- The white face half of a service robot's ball-shaped head. It frames a dark window with a glowing face behind it.
- Datum: the head's centre; front is −y, z is up.
- It meets a rear half of the same shape at y = 0.
- Neck: a 66 mm round collar rises to z = −112; a trim ring round it ends at z = −127.
- Ears: round caps of 94 mm, with inner faces at x = ±119.
- Face: a lit board, 140 × 70, centred at z = 12 and 74 ahead. A separate dark pane is bonded in from behind.
- Two ribs inside, at z = ±90, tie it to a metal bracket.
- The head is at most 280 wide without the ears, and 280 high.
- It carries only itself. Wiped daily. 120 a year.

A half ball is an ideal shape for vacuum forming: open, smooth and free of undercuts. Its surface is about twice the area of its mouth, so the sheet thins to about half. I form it from 6 mm white ABS, for a wall of 3 mm on average, and route the edges; the rear half can use the same tool.

The whole ball is 252 mm wide and 264 mm high, before the cuts at ears and chin. At the ears it is cut flat at x = ±118. With the rear half that leaves an opening of about 69 × 73 mm in a flat rim of about 88 × 93 mm, which the 94 mm caps just cover, with a 1 mm shadow gap. At the chin it ends at z = −124, 3 mm above the trim ring, and its inner edge clears the collar by about 1 mm.

The window opening is 212 mm wide and 122 mm high, with bowed sides and 19 mm corners, so the whole lit board shows. The edge at the parting plane stops 0.5 mm short for the seam.

The model, in CadQuery:

```python
"""Head front. Here z is the height above the floor; the head's centre lies at z = 1368."""

import cadquery as cq

WALL = 3
SEAM = 0.5  # each half stops this far short of the parting plane
HEAD_R, HEAD_HALF, HEAD_Z, CHIN_Z = 126, 132, 1368, 1244
VISOR = [(0, 1444), (101, 1424), (106, 1380), (97, 1331), (0, 1322)]  # brow, upper corner, cheek, lower corner, chin
EAR_X = 118


def room(x, y, z):
    """A box between two values on each axis."""
    return (
        cq.Workplane("XY")
        .box(x[1] - x[0], y[1] - y[0], z[1] - z[0], centered=False)
        .translate((x[0], y[0], z[0]))
    )


def front_room(z0, z1, back=SEAM, half=400):
    return room((-half, half), (-400, -back), (z0, z1))


def skull(inset=0):
    return (
        cq.Workplane("YZ", origin=(0, 0, HEAD_Z))
        .ellipseArc(HEAD_R - inset, HEAD_HALF - inset, -90, 90, startAtCurrent=False)
        .close()
        .revolve(360, (0, 0), (0, 1))
    )


def visor_opening():
    brow, upper, cheek, lower, chin = VISOR
    other = lambda p: (-p[0], p[1])
    return (
        cq.Sketch()
        .arc(other(upper), brow, upper)
        .arc(upper, cheek, lower)
        .arc(lower, chin, other(lower))
        .arc(other(lower), other(cheek), other(upper))
        .assemble()
        .vertices()
        .fillet(19)
        .reset()
    )


def prism(sketch):
    """What an outline in x and z covers, from the parting plane forward."""
    return cq.Workplane("XZ").workplane(offset=-5).placeSketch(sketch).extrude(400)


openings = visor_opening()

result = (
    skull()
    .intersect(front_room(CHIN_Z, 1600, half=EAR_X))
    .cut(skull(WALL))
    .cut(prism(openings))
)
```
